Push rods hook into this part, which sits on a servo's output shaft and turns 90 degrees each way.

- Shaft: brass, standard 25-tooth spline, 5.9 mm over the teeth and 5.3 mm at their roots. Its top is 43.8 mm above the servo's underside, with a groove from 39.8 to 40.3.
- It is pushed on by thumb at any tooth; later the user adds an M3 x 8 screw from above.
- The case rises to 39 mm round the shaft.
- Rods: 1.4 mm wire, 7 to 9 mm from the axis, with a choice of directions.
- Total height no more than 47.9 mm from the underside.
- Worst load: 1.18 N m, all through one rod.
- 100,000 a year, mid-priced, dropped now and then.

One rod at the innermost hole pulls with 1,180 / 7.4 = 159 N. From a 1.4 mm wire in a 2.1 mm disc that is 54 MPa, which 30 % glass-filled nylon takes. Moulding gives the disc, the holes and the splined socket in one shot.

A round disc of 20.8 mm offers four rows of three holes, at 7.4 and 8.2 mm radius, so a rod can leave in any direction.

The socket is 3.5 mm deep, in a hub of 8.6 mm that ends 1.3 mm over the case. About 2.7 mm of it bears fully. With 25 teeth, the torque presses the flanks at roughly 25 MPa. It is only 0.01 mm tight, so a thumb can push it on, and a cone at the mouth finds the teeth.

A 0.8 mm web rests on the shaft's end with a 3.4 mm hole for the screw, whose head sits in a recess. The whole horn ends at 45.7 mm.

CAD program (CadQuery, mm):

```python
"""Horn."""

import math
import cadquery as cq

DRAFT = 0.5
INSIDE_R = 0.25
SPLINE_TEETH = 25
SPLINE_D = 5.9
SHAFT_TOP = 43.8
HORN_D, HORN_T, HORN_TOP = 20.8, 2.1, 45.4
HORN_HUB_D, HORN_SOCKET_L, HORN_SOCKET_MINOR, HORN_PRESS = 8.6, 3.5, 5.4, 0.01  # a thumb pushes it on
HORN_RING_H, HORN_RECESS_D, HORN_WEB, HORN_BORE = 0.3, 6.2, 0.8, 3.4
HORN_HOLE_D, HORN_ROW_R, HORN_ROW_PITCH = 1.5, 7.4, 3.5


def lean(height, angle=DRAFT):
    return height * math.tan(math.radians(angle))


def cone(r0, r1, z0, z1):
    """A round of radius r0 at z0 and r1 at z1."""
    direction = cq.Vector(0, 0, 1 if z1 > z0 else -1)
    return cq.Workplane(obj=cq.Solid.makeCone(r0, r1, abs(z1 - z0), cq.Vector(0, 0, z0), direction))


def peg(d, z0, z1, angle=DRAFT):
    """A drafted round of diameter d at z0 that narrows toward z1."""
    return cone(d / 2, d / 2 - lean(abs(z1 - z0), angle), z0, z1)


def serration(tip_d, root_d, tip_land, root_land):
    """Corners of the 25 V-teeth, one of them on +x."""
    pitch, tip, root = 2 * math.pi / SPLINE_TEETH, tip_land / tip_d, root_land / root_d
    tooth = (tip_d, -tip), (tip_d, tip), (root_d, pitch / 2 - root), (root_d, pitch / 2 + root)
    return [(d / 2 * math.cos(k * pitch + a), d / 2 * math.sin(k * pitch + a)) for k in range(SPLINE_TEETH) for d, a in tooth]


def horn_outside():
    holes = (
        cq.Workplane("XY", origin=(0, 0, HORN_TOP))
        .rarray(2 * HORN_ROW_R, HORN_ROW_PITCH, 2, 3)
        .circle(HORN_HOLE_D / 2)
        .rarray(HORN_ROW_PITCH, 2 * HORN_ROW_R, 3, 2)
        .circle(HORN_HOLE_D / 2)
        .extrude(-HORN_T)
    )
    return (
        peg(HORN_D, HORN_TOP - HORN_T, HORN_TOP, 2 * DRAFT)
        .edges(">Z")
        .fillet(0.15)
        .union(peg(HORN_HUB_D, HORN_TOP, HORN_TOP + HORN_RING_H, 45))
        .cut(peg(HORN_RECESS_D, HORN_TOP + HORN_RING_H, SHAFT_TOP + HORN_WEB, 10))
        .cut(holes)
    )


hub_z = SHAFT_TOP - HORN_SOCKET_L

# 25T servo spline socket, a push fit
socket = (
    cq.Workplane("XY", origin=(0, 0, hub_z))
    .polyline(serration(SPLINE_D - HORN_PRESS, HORN_SOCKET_MINOR, 0.14, 0.21))
    .close()
    .extrude(HORN_SOCKET_L)
)
bore = cq.Workplane("XY", origin=(0, 0, SHAFT_TOP)).circle(HORN_BORE / 2).extrude(HORN_WEB)

horn = horn_outside().union(peg(HORN_HUB_D, HORN_TOP - HORN_T, hub_z, 2 * DRAFT))
horn = (
    horn.edges("%CIRCLE")
    .filter(lambda e: abs(e.radius() - HORN_HUB_D / 2) < 0.01 and e.Center().z < HORN_TOP - HORN_T / 2)
    .fillet(2 * INSIDE_R)
    .cut(socket)
    .cut(cone(SPLINE_D / 2 + 0.15, HORN_SOCKET_MINOR / 2 - 0.1, hub_z, hub_z + 0.5))
    .cut(bore)
)

result = horn
```
